- Sits between the motor housing and the strain wave gear of a robot joint, and carries the front of the motor's shaft. Datum: the joint's axis and the housing's inner face, z 0; the gear lies toward −z.
- Housing: bore Ø110, twelve M4 threads on a 102 mm circle. The gear's fixed ring, also Ø110, is held by the same screws.
- The gear is hollow: Ø60 is free for 17 mm from its face. Round that, out to Ø85, the face is the flexspline's thin diaphragm, which flexes as the gear runs and must not be touched.
- Shaft: Ø25, 3030 rpm, in a bearing 25 × 37 × 7 flush with z 0. A spring pushes it toward the gear with 150 N.
- The motor's windings start at z 2.
- The gear's input must run within 0.03 mm of the axis, and its grease must not reach the motor.
- 150 N m pass from gear to housing. 60 a year.

Bearing and grease seal need 13 mm of depth, but every millimetre between housing and gear lengthens the joint. So the plate is only 4 mm thick, and a hub of Ø43 reaches 9 mm into the gear's hollow.

A flat gear side would lie on the flexspline's diaphragm with no gap. So that side has a relief 0.5 mm deep from the hub out to Ø86, just past the diaphragm's Ø85; 3.5 mm of plate remain there, and the gear's ring still bears on the full 4 mm round the screws.

I turn it from 7075-T6. The bearing's seat is 7 mm deep, with a shoulder that takes the 150 N. Below it a Ø32 seat holds a lip seal, 25 × 32 × 4. Both go in from the motor's side. A 1 mm lip with a Ø27 bore closes the hub.

The rim is turned with a little stock and then ground true to the bearing's seat, as these two fits decide how well the gear's input runs.

Twelve 4.5 mm holes pass the screws. The torque goes through by friction: 150 / 0.051 / 12 = 245 N a screw, which a tightened M4 holds well.

The part in FreeCAD (millimetres):

```python
"""Big adapter plate. Lies between housing and gear, and holds the rotor's front bearing and the seal that keeps the gear's grease from the motor.
The origin is the joint's centre: the housing's inner face, z 0 in the brief, is at z -20.4 here."""

import math
import FreeCAD as App
import Part
from FreeCAD import Vector

GEAR_FIT = 0.0075
GRIP = 0.01
DIAPHRAGM_GAP = 0.5  # the relief over the flexspline's diaphragm: its depth, and its reach past the diaphragm's edge


class BIG:
    """A size of joint. Origin: where the joint's axis (z, cap up) meets the side port's (x)."""

    out = 63.4  # to the output seam
    collar = 5
    screw = 4
    ring_screws = 12
    gear_r = 55
    gear_len = 34
    ring_screw_r = 51
    spline_r = 42.5  # rigid ring, the output
    adapter = 4
    bearing = (25, 37, 7)  # bore, outside, width
    seals = ((25, 32, 4), (22, 28, 4))  # lip seals in the adapter plate and in the output flange: bore, outside, width

    gear_z = collar + gear_len - out
    seat_z = gear_z + adapter


CLEAR = {3: 3.4, 4: 4.5, 5: 5.5, 6: 6.6, 8: 9}
DOWN = Vector(0, 0, -1)


def polar(r, angle):
    return r * math.cos(math.radians(angle)), r * math.sin(math.radians(angle))


def circle_of(r, count):
    """Evenly spaced points, half a step off the x axis."""
    return [polar(r, (k + 0.5) * 360 / count) for k in range(count)]


def chamfered(points):
    """Corners (r, z) or (r, z, chamfer) as plain corners."""
    out = []
    for before, p, after in zip([points[-1], *points], points, [*points[1:], points[0]]):
        if len(p) == 2:
            out.append(p)
        else:
            out += [tuple(a + (b - a) * p[2] / math.dist(p[:2], q[:2]) for a, b in zip(p[:2], q)) for q in (before, after)]
    return out


def half_section(points):
    """The face of a turned piece, to revolve about z."""
    corners = [Vector(r, 0, z) for r, z in chamfered(points)]
    return Part.Face(Part.makePolygon(corners + corners[:1]))


def motor_seal_z(m):
    return m.seat_z - m.bearing[2] - 1 - m.seals[0][2]


def adapter_profile(m):
    seat, floor, rim = m.bearing[1] / 2 - GRIP / 2, m.seat_z - m.bearing[2], m.gear_r - GEAR_FIT
    bore, seal, ledge = m.bearing[0] / 2 + 1, m.seals[0][1] / 2, motor_seal_z(m)
    edge, relief = m.spline_r + DIAPHRAGM_GAP, m.gear_z + DIAPHRAGM_GAP
    return [(bore, ledge - 1), (seat + 3, ledge - 1, 0.5), (seat + 3, relief), (edge, relief), (edge, m.gear_z), (rim, m.gear_z, 0.3), (rim, m.seat_z, 0.3), (seat, m.seat_z, 0.3), (seat, floor), (seal, floor, 0.4), (seal, ledge), (bore, ledge)]


def adapter_holes(m):
    return [Part.makeCylinder(CLEAR[m.screw] / 2, m.adapter + 1, Vector(x, y, m.seat_z + 0.5), DOWN) for x, y in circle_of(m.ring_screw_r, m.ring_screws)]


m = BIG

adapter = half_section(adapter_profile(m)).revolve(Vector(0, 0, 0), Vector(0, 0, 1), 360)
adapter = adapter.cut(adapter_holes(m))

result = adapter
Part.show(result)
```
